The satellite receiver of a drone has to lie level on top of a body that slopes. Please design what goes between the two.

The datum is the centre of a 10 mm cable hole in the body's crown. Going forward, the crown falls: it is 3.3 higher at 27 behind the hole, and 3.5 lower at 27 in front of it. To the sides it drops 0.6 in the first 24. The receiver is 44 × 44 × 15, weighs 35 g, has a flat base, is glued on and sits centred over the hole. Its lead goes straight down through it.

The body is made of two shells that meet along the centre line. There is no joining strip behind them from 16 in front of the hole backwards to their rear edge, 53 behind it, so your part should tie them together here. Wind load is below 1 N. It stands in sun and rain, and is painted. Yearly need: 120.

The part is a small wedge with a flat top, a doubly curved underside and a thin tail. Printing in PA12 gives the curve directly, and 120 small pieces a year fit easily among other prints. Milling the curve would take longer for no gain.

The top lies 4.5 mm above the crown at the hole. This is set by the rear edge, where the body rises: about 1 mm of material is left there, against about 8 mm at the front. A top 2 mm lower would run into the crown at the back.

Without the tail, the plan is 54 × 48 mm with 6 mm corners. That is 5 mm more than the receiver in front and behind, and 2 mm at the sides. The underside copies the crown with 0.1 mm for glue, so the whole area bonds to both shells and bridges their seam over 54 mm. That alone would leave the last 26 mm of seam untied, so a tail 24 mm wide and 1.2 mm thick runs on to the shells' rear edge, glued down in the same way. It follows the crown, which ends 0.9 mm higher than the flat top. The tail rises above that top only some 4 mm behind the receiver, so the receiver still lies flat. A 10 mm hole continues the one in the body for the lead. The receiver's glue must run all round it, to keep the rain out.

The part in CadQuery (millimetres):

```python
"""GNSS foot, drawn where it stands on the drone: x points forward, z up from the floor.

The centre of the cable hole in the crown lies at (-8, 0, 472.6), and the foot's flat top at z = 477.1.
"""

import math
import cadquery as cq

HULL_DRAFT = 1.5  # crown and keel fall away from the seam of the two halves
POD = ((-400, 128, 220, 458, 385, 9, 5), (-220, 130, 215, 462, 372, 9, 4.5), (-100, 130, 214, 478, 356, 9, 3.9), (-61, 130, 214, 478, 352, 9, 3.7),
       (-20, 130, 214, 474, 350, 6, 3.6), (40, 130, 213, 467, 348, 3.4, 3.5), (130, 130, 212, 463, 346, 2.6, 3.5),
       (300, 130, 211, 463, 338, 2.4, 3.4),
       (450, 127, 210, 463, 321, 2.4, 3.3), (580, 117, 208, 460, 306, 2.4, 3.2), (690, 99, 206, 437, 293, 2.4, 3.1), (770, 76, 208, 399, 284, 2.4, 3),
       (830, 46, 223, 352, 276, 2.3, 2.6), (860, 20, 247, 307, 272, 2.1, 2.2), (868, 5, 265, 275, 270, 2, 2))
GNSS_X = -8


def tan(degrees):
    return math.tan(math.radians(degrees))


def blend(knots, values, s):
    """The value at s on a smooth curve through the given ones that never overshoots them."""
    last = len(knots) - 1
    k = min(max(sum(knot <= s for knot in knots) - 1, 0), last - 1)

    def rate(i):
        return (values[i + 1] - values[i]) / (knots[i + 1] - knots[i])

    def slope(i):
        if i in (0, last):
            return rate(min(i, last - 1))
        a, b = knots[i] - knots[i - 1], knots[i + 1] - knots[i]
        return 3 * (a + b) / ((a + 2 * b) / rate(i - 1) + (2 * a + b) / rate(i)) if rate(i - 1) * rate(i) > 0 else 0

    h = knots[k + 1] - knots[k]
    t = (s - knots[k]) / h
    return ((1 + 2 * t) * (1 - t) ** 2 * values[k] + t * (1 - t) ** 2 * h * slope(k)
            + t * t * (3 - 2 * t) * values[k + 1] + t * t * (t - 1) * h * slope(k + 1))


def solve(rising, low, high):
    """Where a rising function passes zero."""
    for _ in range(40):
        middle = (low + high) / 2
        low, high = (middle, high) if rising(middle) < 0 else (low, middle)
    return low


def spline(points):
    """The sections of a loft share their knots."""
    return cq.Edge.makeSpline(points, parameters=list(range(len(points))))


def hull_knots(rows):
    knots = [0]
    for a, b in zip(rows, rows[1:]):
        knots.append(knots[-1] + math.hypot(b[0] - a[0], 3 * max(abs(v - u) for u, v in zip(a[1:4], b[1:4]))))
    return knots


def hull_row(rows, s):
    knots = hull_knots(rows)
    return tuple(blend(knots, column, s) for column in zip(*rows))


def hull_station(rows, x):
    return solve(lambda s: hull_row(rows, s)[0] - x, 0, hull_knots(rows)[-1])


def hull_point(rows, s, t):
    """The left side of a hull: s along it, t from -1 at the keel over 0 at the widest line to 1 at the crown."""
    x, half, keel, crown, mid, above, below = hull_row(rows, s)
    v, n = 2 * abs(t) - 1, above if t > 0 else below
    angle = math.pi / 4 * (1 + 0.6 * v + 0.4 * v**3)
    c, h = math.cos(angle), math.sin(angle)
    r = (abs(c) ** n + h**n) ** (-1 / n)
    y, height = half * r * c, (crown if t > 0 else keel) - mid
    return cq.Vector(x, y, mid + (height - math.copysign(tan(HULL_DRAFT), height) * y) * r * h)


def hull_normal(rows, s, t):
    around = hull_point(rows, s, t + 1e-4) - hull_point(rows, s, t - 1e-4)
    return around.cross(hull_point(rows, s + 0.1, t) - hull_point(rows, s - 0.1, t)).normalized()


def hull_side(rows, s, inset=0):
    """Points from keel to crown, inset under the surface."""
    points = []
    for k in range(33):
        t = -1 + 2 * k / 32
        p = hull_point(rows, s, t) - hull_normal(rows, s, t) * inset
        points.append(cq.Vector(p.x, p.y * (abs(t) < 1), p.z))
    return points


def hull(rows, x0, x1, inset=0):
    """A whole hull from x0 to x1."""
    s0, s1 = hull_station(rows, x0), hull_station(rows, x1)
    count, wires = min(max(round((s1 - s0) / 16), 6), 90), []
    for k in range(count + 1):
        side = hull_side(rows, s0 + (s1 - s0) * k / count, inset)
        if k in (0, count):
            side = [cq.Vector(side[16].x, p.y, p.z) for p in side]
        other = [cq.Vector(p.x, -p.y, p.z) for p in side[::-1]]
        wires.append(cq.Wire.assembleEdges([spline(side), spline(other)]))
    return cq.Solid.makeLoft(wires)


GNSS_AT = hull_point(POD, hull_station(POD, GNSS_X), 1)
GNSS = (44, 44, 15)
GNSS_SEAT = (GNSS_X, 0, GNSS_AT.z + 4.5)
TAIL = (53, 24, 1.2)  # ties the shells as far as their rear edge: its end behind the cable hole, width, thickness

tail = (
    cq.Workplane("XY", origin=(GNSS_X - TAIL[0], -TAIL[1] / 2, GNSS_AT.z - 5))
    .box(TAIL[0] - GNSS[0] / 2, TAIL[1], 20, centered=False)
    .intersect(cq.Workplane(obj=hull(POD, GNSS_X - 65, GNSS_X + 45, -0.1 - TAIL[2])))  # its top follows the crown
)

foot = (
    cq.Workplane("XY", origin=GNSS_SEAT)
    .rect(GNSS[0] + 10, GNSS[1] + 4)
    .extrude(-12)
    .edges("|Z")
    .fillet(6)
    .cut(cq.Workplane("XY", origin=GNSS_SEAT).circle(5).extrude(-12))
    .union(tail)
    .cut(cq.Workplane(obj=hull(POD, GNSS_X - 65, GNSS_X + 45, -0.1)))
)

result = foot
```
